- Closes a wrist compass from behind, guards its soft diaphragm and keeps the capsule in the case.
- Datum: the ABS case's back face, z toward the dial. The case has a 39.2 mm recess there and is 41.8 mm across.
- The capsule's rim lies at z 0 between radii 16.4 and 17.3. It passes on a thumb's push of 50 N.
- Four capsule ears, 4.5 wide and 1.0 thick, lie on z 0 and reach radius 20.2 at 47, 133, 223 and 317°. They must not lift out.
- The diaphragm, 32.4 mm across, bulges to z -0.65. Outside air and water must reach it.
- A turning skirt starts at z 1.2.
- Against the wrist: no further out than z -3.
- Sweat, salt water, -20 to 60 °C; 100,000 a year.

The diaphragm needs a hollow and the capsule's rim needs support, so the back is a shallow dish with stays. I mould it in ABS, so that it can be welded ultrasonically to the ABS case.

The well is 0.7 mm deep, which clears the bulge by 0.05 mm. Its 1.1 mm wall ends at z -1.8. Eight stays, 1.1 mm wide, rise to z 0 from radius 16.4 outward. They carry the rim on about 8 mm², so 50 N gives some 6 MPa.

A 39.1 mm spigot centres the back in the recess. It is 0.9 mm high and stays 0.3 mm below the turning skirt. Gaps in it let the ears through, and the flange behind them shuts them in. The flange is 41 mm across and leaves about 0.9 mm of width for the weld, less at the ears. A flat face would give the ultrasonic weld no ridge to melt, so the face carries one 0.4 mm wide and 0.3 mm high at radius 20.05, broken at the ears as the spigot is.

Four 1.2 mm vents open outside the diaphragm's edge.

The model, in CadQuery:

```python
"""Back. A vented dish that guards the diaphragm, and holds the capsule's ears in the case. Its stays carry the capsule's rim."""

import cadquery as cq

BLEND = 0.25
PLAY = 0.1
SEAT_R = 19.6
BACK_R, BACK_FLAT, BACK_LAND, BACK_T, WELL = 20.5, 19, 0.9, 1.1, 0.7  # the well clears the diaphragm's bulge by 0.05
STAYS, STAY_FROM, VENTS, VENT_AT, VENT_D = 8, 16.4, 4, 16.9, 1.2
DIRECTOR_W, DIRECTOR_H = 0.4, 0.3  # the ridge that melts in the ultrasonic weld
EARS, EAR_R, EAR_W = (47, 133, 223, 317), 20.2, 4.5  # uneven, so that the capsule fits the case one way only
WALL_R = 16.9


def ears(play, height):
    """The capsule's four ears, with so much play."""
    ear = cq.Workplane("XY").box(EAR_R + play - WALL_R, EAR_W + play, height, centered=(False, True, False))
    ear = ear.translate((WALL_R, 0, 0))
    return [ear.rotate((0, 0, 0), (0, 0, 1), angle) for angle in EARS]


spigot, outside = SEAT_R - PLAY / 2, -WELL - BACK_T
bore = spigot - BACK_T
foot, heel = (bore - WELL, -WELL), (BACK_FLAT, outside)
crest = (SEAT_R + BACK_R) / 2
ridge = [(crest + DIRECTOR_W / 2, 0), (crest, DIRECTOR_H), (crest - DIRECTOR_W / 2, 0)]

section = (
    cq.Sketch()
    .polygon([(0, outside), heel, (BACK_R - BLEND, -BACK_LAND), (BACK_R, 0), *ridge, (spigot, 0), (spigot, BACK_LAND), (bore, BACK_LAND),
              (bore, 0), foot, (0, -WELL), (0, outside)])
    .vertices(cq.selectors.NearestToPointSelector((*foot, 0)) + cq.selectors.NearestToPointSelector((*heel, 0)))
    .fillet(BACK_T)
    .reset()
)
back = cq.Workplane("XZ").placeSketch(section).revolve(360, (0, 0, 0), (0, 1, 0))

for ear in ears(4 * PLAY, BACK_T):
    back = back.cut(ear)

stays = (
    cq.Workplane("XY")
    .polarArray(STAY_FROM, 180 / STAYS, 360, STAYS)
    .rect(spigot - STAY_FROM, BACK_T, centered=(False, True))
    .extrude(-WELL)
)
vents = (
    cq.Workplane("XY")
    .polarArray(VENT_AT, 180 / VENTS, 360, VENTS)
    .circle(VENT_D / 2)
    .extrude(outside)
)

result = back.union(stays).cut(vents)
```
